- Carries 15 litres of spray mix, plus air, under a drone. 60 a year; sun, chemicals.
- Origin: centreline, lowest level; X forward, Z up, mm.
- M5 fixings. Brackets: x −111, 59; y ±156; z 120, 140. Top plate: x −85, 105; y ±85; z 208, over 1 mm webbing. Gimbal: x 247, 261; y ±18; facing down at z 102. Valve: x 197; y −52, −32; z 62. Sensor: x 26, z 24, left flank, facing 48° down. Pump plate: underneath, on a face rising 8° rearward from x 62, at 112 and 192 along it; y ±48.
- Openings: filler 88 at x 225, z 192, tipped 10° forward; outlet 20 at x 94, underneath; return 20 at x −190, z 140.
- Gimbal fills the space below z 102, ahead of x 205.
- Legs at x ±85 leave 159 each side at z 207.
- Spare M5 points wanted.
- 510 N per bracket on landing.

A closed, seamless vessel with fixings on many faces, 60 times a year, suits rotational moulding: the mould is cheap, and HDPE resists the chemicals. Sun makes plain HDPE brittle, so the powder must be a UV-stabilised grade.

The wall is 3 mm and the outer edges have a 12 mm radius, so that powder covers them evenly. Flat facets give each plate and bracket a true seat. The body is 312 mm wide, which passes between the legs, and its nose is scooped out underneath for the gimbal. The floor falls from the rear to the low flat where the outlet sits.

Thirty-six blind M5 inserts are moulded in, 13 of them spare. None goes through the wall, so no screw can start a leak. Each has flats against turning and a groove that the plastic fills against pulling out. The top plate's four stand 1 mm proud for the webbing. The filler, outlet and return holes are cut after moulding.

CAD program (CadQuery, mm):

```python
"""Tank."""

import math
import cadquery as cq


def sin(degrees):
    return math.sin(math.radians(degrees))


def cos(degrees):
    return math.cos(math.radians(degrees))


def four(x, y, about=0):
    return [(about + sx * x, sy * y) for sx in (1, -1) for sy in (1, -1)]


ARM_Z = 600  # plane of the arm roots
INSERT_FLATS = 8
INSERT_L = 12
INSERT_COLLAR, INSERT_GROOVE = 1, (6.8, 2)  # the wall fills a groove behind the insert's collar and locks it in
INSERT_BOSS = 15.2
TANK_BOSS = (4, 0.7)
SHELL_ROWS = [  # height, rear, front, half width, fullness
    (-171, -152, 114, 138, 3.2), (-163, -173, 129, 150, 3.1), (-142, -199, 150, 166, 3.0), (-110, -227, 174, 182, 2.85),
    (-70, -246, 206, 194, 2.65), (-24, -256, 245, 201, 2.52), (0, -258, 252, 203, 2.5), (22, -251, 249, 198, 2.5),
    (38, -234, 244, 186, 2.55), (47, -217, 239, 176, 2.6)]
FLOOR = SHELL_ROWS[0][0]
SEAL_GAP = 3.2
POST_FOOT = FLOOR - SEAL_GAP
BELLY = (228, 328, 3)
BELLY_Z = ARM_Z + POST_FOOT - BELLY[2]
LEG_X = 85
LEG_Y = 135
LEG_SPLAY = 19
CLAMP_AT = 180
CLAMP_EAR = 14
CLAMP_SCREW = 21
BRACKET_BOLT = 19
BRACKET_SCREWS = (-10, 10)
TANK_Z, TANK_H, TANK_HALF, TANK_WALL, TANK_EDGE = 116, 207, 156, 3, 12
TANK_REAR, TANK_FRONT, NOSE_Z = -190, 197, 102  # the front is the back of the scoop under the nose
KEEL_X, KEEL_SLOPE = 62, 8  # the bottom rises from here to the rear
NOSE_X, NOSE_SLOPE = 140, 10  # the top falls from here to the nose
BILGE, CHEEK = ((0, TANK_HALF, 86), 90, -48), ((160, 96, 62), 59, -50)
TANK_FACETS = [  # a point of the facet, the bearing and the elevation of its normal; each is mirrored in Y
    ((0, 0, TANK_H), 0, 90), ((0, 0, 0), 0, -90), ((KEEL_X, 0, 0), 180, KEEL_SLOPE - 90), ((NOSE_X, 0, TANK_H), 0, 90 - NOSE_SLOPE),
    ((0, TANK_HALF, 0), 90, 0), BILGE, ((TANK_REAR, 0, 0), 180, 0), ((TANK_REAR, 0, 80), 180, -40), ((-128, TANK_HALF, 0), 135, 0),
    ((92, TANK_HALF, 0), 59, 0), ((190, 97, 152), 59, -13), CHEEK, ((286, 0, 0), 0, 0), ((286, 0, 128), 0, -26), ((TANK_FRONT, 0, 20), 0, -68)]
SPARE_INSERTS = [(TANK_FACETS[4], -107, 99), (TANK_FACETS[4], 51, 99), (BILGE, -32, 40), (BILGE, 21, 40), (CHEEK, 176, 42), (CHEEK, 149, 23)]  # facet, x, z
CHIN_INSERT_X = 166  # a spare one in the middle of the last facet
NECK_AT = 86
FILLER_HOLE = 88
OUTLET_X = 94
OUTLET_HOLE = 20
RETURN_Z = 140
TOP_PLATE_X = 10
TOP_PLATE_SCREWS = four(95, 85)
WEBBING_T = 1
SENSOR_X, SENSOR_Z, SENSOR_TAB = 48, 24, 22  # on the left bilge; it trips with half a litre left
PUMP_PLATE_SCREWS = four(40, 48, -152)
VALVE_Y = -42
VALVE_Z = 58
VALVE_BOLTS = [(-10, 4), (10, 4)]
GIMBAL_X = 232
FORK_TANK_SCREWS = four(7, 18, 22)


def insert_blank():
    """An insert's outside, under its face: the flats take the torque, the groove the pull."""
    root, wide = INSERT_GROOVE
    groove = cq.Workplane("XY").workplane(offset=-INSERT_COLLAR).circle(INSERT_FLATS).circle(root / 2).extrude(-wide)
    return cq.Workplane("XY").polygon(6, INSERT_FLATS / cos(30)).extrude(-INSERT_L).cut(groove)


def insert_rooms(seats):
    """What the inserts take up; each lies under its seat."""
    blank = insert_blank().val()
    return [blank.moved(cq.Location(seat)) for seat in seats]


def insert_bosses(seats, wall, crown, flare):
    """The skin that forms round each insert in the mould."""
    r = INSERT_BOSS / 2
    boss = (
        cq.Workplane("XZ")
        .polyline([(0, -wall / 2), (r + flare + wall / 2, -wall / 2), (r, -wall - flare), (r, -INSERT_L - wall), (0, -INSERT_L - wall)])
        .close()
        .revolve(360, (0, 0), (0, 1))
        .faces("<Z").edges().fillet(crown)
        .val()
    )
    return [boss.moved(cq.Location(seat)) for seat in seats]


KEEL = cq.Plane((KEEL_X, 0, 0), xDir=(cos(KEEL_SLOPE), 0, -sin(KEEL_SLOPE)), normal=(sin(KEEL_SLOPE), 0, cos(KEEL_SLOPE)))
NECK = cq.Plane((NOSE_X + NECK_AT * cos(NOSE_SLOPE), 0, TANK_H - NECK_AT * sin(NOSE_SLOPE)), xDir=(cos(NOSE_SLOPE), 0, -sin(NOSE_SLOPE)), normal=(sin(NOSE_SLOPE), 0, cos(NOSE_SLOPE)))
CLAMP_CENTRE = (LEG_Y + CLAMP_AT * sin(LEG_SPLAY), BELLY_Z - CLAMP_AT * cos(LEG_SPLAY))
BRACKET_Z = round(CLAMP_CENTRE[1] - CLAMP_SCREW * sin(LEG_SPLAY))


def facet_normal(bearing, elevation, side=1):
    return cq.Vector(cos(elevation) * cos(bearing), side * cos(elevation) * sin(bearing), sin(elevation))


def tank_core():
    """The faceted block that lies one edge radius inside the tank's skin."""
    core = cq.Workplane("XY").box(800, 800, 800)
    for (x, y, z), bearing, elevation in TANK_FACETS:
        for side in (1, -1) if bearing % 180 else (1,):
            normal = facet_normal(bearing, elevation, side)
            facet = cq.Plane(cq.Vector(x, side * y, z) - normal * TANK_EDGE, normal=normal)
            core = core.cut(cq.Workplane(facet).rect(3000, 3000).extrude(1500))
    scoop = (
        cq.Workplane("XY", origin=(TANK_FRONT - TANK_EDGE, 0, NOSE_Z + TANK_EDGE - 200))
        .box(200, 2 * TANK_HALF, 200, centered=(False, True, False))
        .edges("|Y").fillet(TANK_EDGE + 6)
    )
    return core.cut(scoop).solids().val()


def tank_body(core, wall=0):
    """The tank's outside as one solid; with a wall, the room inside it."""
    skins = core.shell([], TANK_EDGE - wall).Shells()
    return cq.Solid.makeSolid(max(skins, key=lambda skin: skin.Area()))


def on_facet(facet, x, z, side):
    (x0, y0, z0), bearing, elevation = facet
    n = facet_normal(bearing, elevation)
    return cq.Plane((x, side * (y0 - (n.x * (x - x0) + n.z * (z - z0)) / n.y), z), normal=facet_normal(bearing, elevation, side))


CHIN, CHIN_NORMAL = cq.Vector(TANK_FACETS[-1][0]), facet_normal(*TANK_FACETS[-1][1:])
CHIN_SEAT = cq.Plane((CHIN_INSERT_X, 0, CHIN.z + (CHIN.x - CHIN_INSERT_X) * CHIN_NORMAL.x / CHIN_NORMAL.z), normal=CHIN_NORMAL)
BRACKET_SEATS = [(x - CLAMP_EAR / 2 - BRACKET_BOLT, math.copysign(TANK_HALF, y), BRACKET_Z - TANK_Z) for x, y in four(LEG_X, LEG_Y)]
TANK_SEATS = {  # the inserts that are moulded into the tank's wall, by what they carry; none goes through it
    "brackets": [cq.Plane((x, y, z + up), xDir=(1, 0, 0), normal=(0, y, 0)) for x, y, z in BRACKET_SEATS for up in BRACKET_SCREWS],
    "top plate": [cq.Plane((TOP_PLATE_X + x, y, TANK_H + WEBBING_T)) for x, y in TOP_PLATE_SCREWS],
    "pump plate": [cq.Plane(KEEL.toWorldCoords(point), normal=KEEL.zDir * -1) for point in PUMP_PLATE_SCREWS],
    "gimbal": [cq.Plane((GIMBAL_X + x, y, NOSE_Z), xDir=(0, 1, 0), normal=(0, 0, -1)) for x, y in FORK_TANK_SCREWS],
    "valve": [cq.Plane((TANK_FRONT, VALVE_Y + y, VALVE_Z + z), normal=(1, 0, 0)) for y, z in VALVE_BOLTS],
    "sensor": [on_facet(BILGE, SENSOR_X - SENSOR_TAB, SENSOR_Z, 1)],
    "spare": [*(on_facet(*place, side) for place in SPARE_INSERTS for side in (1, -1)), CHIN_SEAT]}
TANK_INSERTS = [seat for seats in TANK_SEATS.values() for seat in seats]
TANK_PORTS = [cq.Plane((OUTLET_X, 0, 0)), cq.Plane((TANK_REAR, 0, RETURN_Z), xDir=(0, 1, 0), normal=(1, 0, 0))]  # outlet and return; Z points into the tank

core = tank_core()
tank = (
    tank_body(core)
    .cut(tank_body(core, TANK_WALL))
    .fuse(*insert_bosses(TANK_INSERTS, TANK_WALL, *TANK_BOSS))
    .clean()
    .cut(*insert_rooms(TANK_INSERTS))
)

result = cq.Workplane(obj=tank).cut(
    cq.Workplane(NECK).workplane(offset=1).circle(FILLER_HOLE / 2).extrude(-(TANK_WALL + 2))
)
for seat in TANK_PORTS:
    result = result.cut(cq.Workplane(seat).workplane(offset=-1).circle(OUTLET_HOLE / 2).extrude(TANK_WALL + 2))
```
